Join a small servo motor to the fixed ring of a strain wave gear in a robot's wrist, and keep the gear's grease out of the motor. 500 a year.

Datum: the ring's rear face, with z toward the motor. The ring is 48 mm outside and 28 mm inside, with four M2.5 threads on a 40 mm circle. An O-ring, 35 mm bore and 0.6 mm cord, lies in its face.

The motor's face belongs at z 6. It has a 20 mm pilot 2 mm high, a 5 mm shaft and two M3 threads on a 28 mm circle, 45° from the ring's. A 5 x 12 x 4 mm lip seal runs on the shaft.

All this sits in a 48 mm bore that ends at z 6.3. The motor weighs 0.2 kg and gives 0.19 N m at peak. It is fitted before the gear.

Everything here must share one axis, so it is a turned disc of 6061-T6, 47 mm across and 6 thick. A 1 mm spigot enters the ring's 28 mm bore, and a 20 mm recess, 2.5 deep, takes the motor's pilot. The lip seal sits between them in a 12 mm bore.

With 6 mm of thickness, both sets of screw heads must be sunk. The motor's screws go in from the gear side, in counterbores 3.2 deep, so their 3 mm heads stay below the face. The ring's screws go in from the motor side, 3 mm deep.

The O-ring needs an unbroken track. The motor counterbores are 6.4 mm wide and end at 17.2 mm radius; the ring's screw holes begin at 18.55. The 35 mm O-ring seals in that band, so grease that gets into the counterbores goes no further outward. It could still creep along the motor's screws to the motor's face, so these go in with thread locker on their threads and under their heads. The load is slight and does not set any size.

The model, in build123d:

```python
"""J6 motor adapter."""

import math
from collections import namedtuple
from build123d import *

LEAD_IN = 0.5
PILOT_PLAY = 0.04
PITCH = {2: 0.4, 2.5: 0.45, 3: 0.5, 4: 0.7, 5: 0.8, 8: 1.25}
CLEAR = {2: 2.4, 2.5: 2.9, 3: 3.4, 4: 4.5, 5: 5.5}
J6_SPLINE_D = 48
J6_ADAPTER_T = 6
J6_ADAPTER_BOLTS = 40
J6_HEAD_SEAT = 3.2
J6_COUNTERBORE = 6.4
Reducer = namedtuple("Reducer", "d bolts angles spline_d spline_bolts spline_angles teeth_d length flange spline_t shaft pins cord")  # only teeth_d, the bore of the gear's fixed ring, is used here
SIX = [45, 90, 135, 225, 270, 315]
SIZE_11 = Reducer(62, 56, SIX, 45, 37, [60 * k + 30 for k in range(6)], 28, 18.5, 10, 6.5, 5, (0, 180), 0.6)
Motor = namedtuple("Motor", "frame stator brake encoder flange pilot bolts shaft shaft_length")
MOTOR_30 = Motor(25, 43, 17, 12, 6, 20, 28, 5, 14)
Seal = namedtuple("Seal", "shaft d width")
SEAL_5 = Seal(5, 12, 4)


def polar(r, angle):
    return r * math.cos(math.radians(angle)), r * math.sin(math.radians(angle))


def bolt_circle(d, angles):
    return [polar(d / 2, a) for a in angles]


SQUARE = (0, 90, 180, 270)
UP = (0, 0, 1)
DOWN = (0, 0, -1)


def facing(way, x=0, y=0, z=0):
    """The plane through a point whose normal looks that way."""
    return Plane((x, y, z), x_dir=(0, way[0], 0) if way[0] else (1, 0, 0), z_dir=way)


def bend(a, b, c, r):
    """Start, middle and end of the arc of radius r in the corner a-b-c."""
    u, v = (a - b).normalized(), (c - b).normalized()
    half = math.radians(u.get_angle(v)) / 2
    return b + u * (r / math.tan(half)), b + (u + v).normalized() * (r / math.sin(half) - r), b + v * (r / math.tan(half))


def polygon(points):
    """A face through corners (x, y) or (x, y, radius)."""
    at = [Vector(*p[:2]) for p in points]
    turns = [bend(at[k - 1], at[k], at[(k + 1) % len(at)], p[2]) if len(p) > 2 else (at[k],) for k, p in enumerate(points)]
    edges = []
    for turn, after in zip(turns, turns[1:] + turns[:1]):
        edges += [Edge.make_three_point_arc(*turn)] if len(turn) > 1 else []
        edges += [Edge.make_line(turn[-1], after[0])] if (turn[-1] - after[0]).length > 1e-6 else []
    return Face(Wire(edges))


def turned(profile, at=Plane.XY):
    """A profile of (radius, height) revolved about the plane's normal."""
    return at.location * Solid.revolve(Plane.XZ * polygon(profile), 360, Axis.Z)


def tangents(circles, inset=0):
    """Start, end and outward normal of the straight run from each circle (x, y, radius) to the next, anticlockwise."""
    rounds, runs = [(Vector(x, y), r - inset) for x, y, r in circles], []
    for (a, ra), (b, rb) in zip(rounds, rounds[1:] + rounds[:1]):
        way, lean = (b - a).normalized(), (ra - rb) / (b - a).length
        normal = way * lean + Vector(way.Y, -way.X) * math.sqrt(1 - lean**2)
        runs.append((a + normal * ra, b + normal * rb, normal))
    return runs


def outline(circles, inset=0):
    runs, edges = tangents(circles, inset), []
    for (_, last, normal), (start, end, _) in zip(runs[-1:] + runs, runs):
        edges += [Edge.make_tangent_arc(last, Vector(-normal.Y, normal.X), start), Edge.make_line(start, end)]
    return Wire(edges)


def lofted(circles, levels, at=Plane.XY, ruled=True):
    """A loft of one outline through levels of (height, inset)."""
    if len(levels) == 2 and levels[0][1] == levels[1][1]:
        return Solid.extrude(at.offset(levels[0][0]) * Face(outline(circles, levels[0][1])), at.z_dir * (levels[1][0] - levels[0][0]))
    return Solid.make_loft([at.offset(h) * outline(circles, inset) for h, inset in levels], ruled)


Pocket = namedtuple("Pocket", "name at corners cutter rise")  # all that a cutter sweeps inside the corners, from the plane up
Bore = namedtuple("Bore", "name at d depth rise cored fit", defaults=(0, False))  # cored: what is open before
Holes = namedtuple("Holes", "name at points kind d depth rise", defaults=(0,))  # kind: drill, ream, tap or spotface
BackChamfer = namedtuple("BackChamfer", "name at d depth")  # the lead-in on the far mouth of a bore
DRILL_POINT = math.tan(math.radians(20))


def drilled_size(cut):
    """Diameter and depth of the drill that goes before a tap or reamer."""
    if cut.kind == "tap":
        return cut.d - PITCH[cut.d], cut.depth + 2 * PITCH[cut.d]
    return (cut.d - 0.2, cut.depth + 1) if cut.kind == "ream" else (cut.d, cut.depth)


def removed_by(cut):
    if isinstance(cut, Pocket):
        return [lofted([(*p, cut.cutter / 2) for p in cut.corners], [(0, 0), (cut.rise, 0)], cut.at)]
    r = cut.d / 2
    if isinstance(cut, BackChamfer):
        return [turned([(0, 0), (r + cut.depth, 0), (r - cut.depth, 2 * cut.depth), (0, 2 * cut.depth)], cut.at)]
    if isinstance(cut, Bore):
        mouth = [(r, -LEAD_IN), (r + LEAD_IN, 0), (r + LEAD_IN, cut.rise)] if cut.fit else [(r, cut.rise)]
        return [turned([(0, -cut.depth), (r, -cut.depth), *mouth, (0, cut.rise)], cut.at)]
    d, depth = drilled_size(cut)
    tip = 0 if cut.kind == "spotface" else d / 2 * DRILL_POINT
    hole = turned([(0, -depth - tip), (d / 2, -depth), (d / 2, -cut.depth), (r, -cut.depth), (r, cut.rise), (0, cut.rise)])
    return [cut.at.location * Pos(*p) * hole for p in cut.points]


def machined(blank, cuts):
    with BuildPart() as piece:
        add(blank)
        if cuts:
            add([solid for cut in cuts for solid in removed_by(cut)], mode=Mode.SUBTRACT)
    return piece.part


Section = namedtuple("Section", "outside inside grooves", defaults=[()])  # grooves: (root diameter, from, to)


def stepped(*steps, lead=LEAD_IN, sign=1):
    """A run of (diameter, from, to), with a lead-in at both ends; sign -1 for a bore."""
    points = [(d / 2, z) for d, z0, z1 in steps for z in (z0, z1)]
    (r0, z0), (r1, z1) = points[0], points[-1]
    return [(r0 - sign * lead, z0), (r0, z0 + lead), *points[1:-1], (r1, z1 - lead), (r1 - sign * lead, z1)]


J6_ADAPTER = Section(stepped((SIZE_11.teeth_d - PILOT_PLAY, -1, 0), (J6_SPLINE_D - 1, 0, J6_ADAPTER_T), lead=0.3),
                     stepped((SEAL_5.d, -1, J6_ADAPTER_T - 2.5), (MOTOR_30.pilot + PILOT_PLAY, J6_ADAPTER_T - 2.5, J6_ADAPTER_T), lead=0.3, sign=-1))


def motor_screws(motor):
    return bolt_circle(motor.bolts, (45, 225))


def j6_adapter_cuts():
    back, screws = facing(UP, z=J6_ADAPTER_T), bolt_circle(J6_ADAPTER_BOLTS, SQUARE)
    return [Holes("spline screw heads", back.offset(-3), screws, "spotface", 5, 0, 3), Holes("spline screws", back, screws, "drill", CLEAR[2.5], J6_ADAPTER_T + 0.5),
            Holes("motor screws", back, motor_screws(MOTOR_30), "drill", CLEAR[3], J6_ADAPTER_T + 1.5),
            Holes("motor screw heads", facing(DOWN, z=J6_HEAD_SEAT), bolt_circle(MOTOR_30.bolts, (-45, 135)), "spotface", J6_COUNTERBORE, 0, J6_HEAD_SEAT + 1)]


section = J6_ADAPTER
cuts = j6_adapter_cuts()

inside = section.inside or [(0, section.outside[0][1]), (0, section.outside[-1][1])]
with BuildPart() as blank:
    with BuildSketch(Plane.XZ):
        Polygon(*section.outside, *inside[::-1], align=None)
        for root, z0, z1 in section.grooves:
            with Locations((root / 2, z0)):
                Rectangle(1, z1 - z0, align=(Align.MIN, Align.MIN), mode=Mode.SUBTRACT)
    revolve(axis=Axis.Z)

result = machined(blank.part, cuts)
```
